In the middle of a quadcopter frame, this piece fills the space between four arm roots and keeps each root from swinging sideways. It is clamped between flat plates, 39 mm wide at the waist, which the 5 mm thick arms hold apart. Measured from the aircraft's centre, the arms lie at 35° to the x axis. Each is 14 mm wide and ends in a point that starts 11 mm before its apex at (±5.7, ±20.4), rounded to R 2.5, with R 6 at its shoulders. Four M3 screws pass at (±15.25, ±15.25). Electronics above need air through the middle, where the lower plate is open over 23 x 33 mm. Each arm carries 25 N of lift and 0.38 N·m of motor torque at its far end. 5,000 are needed a year.

The key has to match the arms in thickness, or the plates would clamp one and not the other, so it is routed from 5 mm plate. I use 7075-T6, since what remains between the openings is narrow. Each socket is the arm root's own outline grown by 0.1 mm. The arm slides in by hand, point first, and is then held for its screws.

The blank is 39 x 56 mm, flush with the plates at the waist. The window repeats the 23 x 33 mm opening below and runs on as an 8 mm wide slot between the sockets, to save mass. That leaves webs of about 3 to 4.3 mm between window and sockets, and 2.6 mm beside the screw holes. The holes are 3.2 mm, a clearance fit for the M3 screws. Outer corners are rounded by 0.6 mm.

The model, in CadQuery:

```python
"""Centre key. Lies between the four arm roots, and has a socket for the point of each"""

import math
import cadquery as cq

ARM_T = 5
MOTOR_X, MOTOR_Y, ARM_ANGLE = 113, 95.5, 35
CORNERS = {"front left": (1, -1), "front right": (-1, -1), "rear right": (-1, 1), "rear left": (1, 1)}
M3_CLEAR = 3.2
ARM_HALF = [(22, 0, 3), (17, 6.5, 5), (12.5, 8, 4), (7, 13.5, 6), (-9, 13.5, 5), (-18, 5.5, 12), (-103, 7, 30), (-120, 7, 6), (-131, 0, 2.5)]
STACK_PITCH = 30.5  # 30.5 x 30.5 board pattern
BOTTOM_WINDOW = (23, 33, 5)
KEY_W, KEY_L, KEY_PLAY = 39, 56, 0.1
KEY_WINDOW_QUARTER = [(4, 25, 3), (4, BOTTOM_WINDOW[1] / 2, 2), (BOTTOM_WINDOW[0] / 2, BOTTOM_WINDOW[1] / 2, BOTTOM_WINDOW[2])]


def outline(corners):
    """A closed wire of straights and arcs through corners (x, y, radius)."""
    points = [cq.Vector(x, y, 0) for x, y, _ in corners]
    wire = cq.Workplane("XY")
    for k, (point, (_, _, radius)) in enumerate(zip(points, corners)):
        before = (points[k - 1] - point).normalized()
        after = (points[(k + 1) % len(points)] - point).normalized()
        half_angle = before.getAngle(after) / 2
        reach = radius / math.tan(half_angle)
        start, end = point + before * reach, point + after * reach
        middle = point + (before + after).normalized() * (radius / math.sin(half_angle) - radius)
        wire = wire.lineTo(start.x, start.y) if k else wire.moveTo(start.x, start.y)
        wire = wire.threePointArc((middle.x, middle.y), (end.x, end.y))
    return wire.close()


def flipped(corners):
    return [(-x, y, r) for x, y, r in corners[::-1]]


def both_sides(half):
    return half + flipped([c for c in half if c[0]])


def both_ends(half):
    return half + [(x, -y, r) for x, y, r in half[::-1] if y]


def arm_place(corner, z=0):
    """Origin on the motor's axis, x outward along the arm."""
    sx, sy = CORNERS[corner]
    angle = sy * (ARM_ANGLE if sx > 0 else 180 - ARM_ANGLE)
    return cq.Location(cq.Vector(sx * MOTOR_X, sy * MOTOR_Y, z), cq.Vector(0, 0, 1), angle)


root = outline(both_ends(ARM_HALF)).offset2D(KEY_PLAY).extrude(ARM_T)
window = outline(both_sides(both_ends(KEY_WINDOW_QUARTER))).extrude(ARM_T)

key = cq.Workplane("XY").rect(KEY_W, KEY_L).extrude(ARM_T)
for c in CORNERS:
    key = key.cut(cq.Workplane(obj=root.val().moved(arm_place(c))))
key = (
    key.edges("|Z")
    .filter(lambda e: abs(e.Center().x) > KEY_W / 2 - 0.01 or abs(e.Center().y) > KEY_L / 2 - 0.01)
    .fillet(0.6)
    .cut(window)
)
key = (
    key.faces(">Z")
    .workplane(origin=(0, 0, ARM_T))
    .rarray(STACK_PITCH, STACK_PITCH, 2, 2)
    .hole(M3_CLEAR)
)

result = key
```
